- Job: hold a servo's lead where it leaves the case, and keep it from kinking there.
- Lead: flat ribbon of three cores, each 1.3 mm across, side by side.
- Case wall: 1.2 mm thick, with an opening 5.7 mm wide and 2.5 mm high. Datum is the centre of that opening on the outer face. The case splits 0.6 mm above it, so the part can be laid in before the case is shut.
- Load: 20 N pull on the lead, and repeated bending in any direction during fitting.
- The ribbon is threaded through before it is soldered.
- Dry use, -20 to +60 °C.
- Quantity: 150,000 a year.

A pull must end in the wall and not in the solder, and the bend must not gather at one edge. Both call for a soft part, so it is moulded in TPE.

A flange of 7.6 × 3.8 × 1 mm on each side of the wall is too large for the opening and takes pull or push. The neck between them is 6 × 2.8 mm, 0.3 mm over the opening both ways. Closing the case squeezes it onto the ribbon. The slot is 1.2 mm high for 1.3 mm cores, so it grips even before that.

Outside, a nose 3.9 mm long tapers from 6.8 × 3.2 to 5.4 × 2.6 mm. It gets more flexible toward its tip and spreads the bend. The mould parts along the middle, and a slide forms the slot. The grip at 20 N is still to be tested.

The model, in build123d:

```python
"""Strain relief. Along x; the origin is on the outside of the end wall."""

from build123d import *

WALL = 1.2
SLIP = 0.1
CORE_D = 1.3
RELIEF_FLANGE, RELIEF_FLANGE_T, RELIEF_NOSE_L, RELIEF_R = (7.6, 3.8), 1, 3.9, 0.4
RELIEF_ROOT, RELIEF_TIP = (6.8, 3.2), (5.4, 2.6)
RELIEF_NECK = (6, 2.8)
RELIEF_BORE = 1.2

with BuildPart() as relief:
    with BuildSketch(Plane.YZ.offset(-RELIEF_FLANGE_T), Plane.YZ.offset(WALL + SLIP)):
        RectangleRounded(*RELIEF_FLANGE, 2 * RELIEF_R)
    extrude(amount=RELIEF_FLANGE_T)
    with BuildSketch(Plane.YZ):
        Rectangle(*RELIEF_NECK)
    extrude(amount=WALL + SLIP)
    for x, size in ((-RELIEF_FLANGE_T, RELIEF_ROOT), (-RELIEF_FLANGE_T - RELIEF_NOSE_L, RELIEF_TIP)):
        with BuildSketch(Plane.YZ.offset(x)):
            RectangleRounded(*size, RELIEF_R)
    loft(ruled=True)
    with BuildSketch(Plane.YZ):
        SlotOverall(2 * CORE_D + RELIEF_BORE, RELIEF_BORE)
    extrude(amount=2 * RELIEF_NOSE_L, both=True, mode=Mode.SUBTRACT)

result = relief.part
```
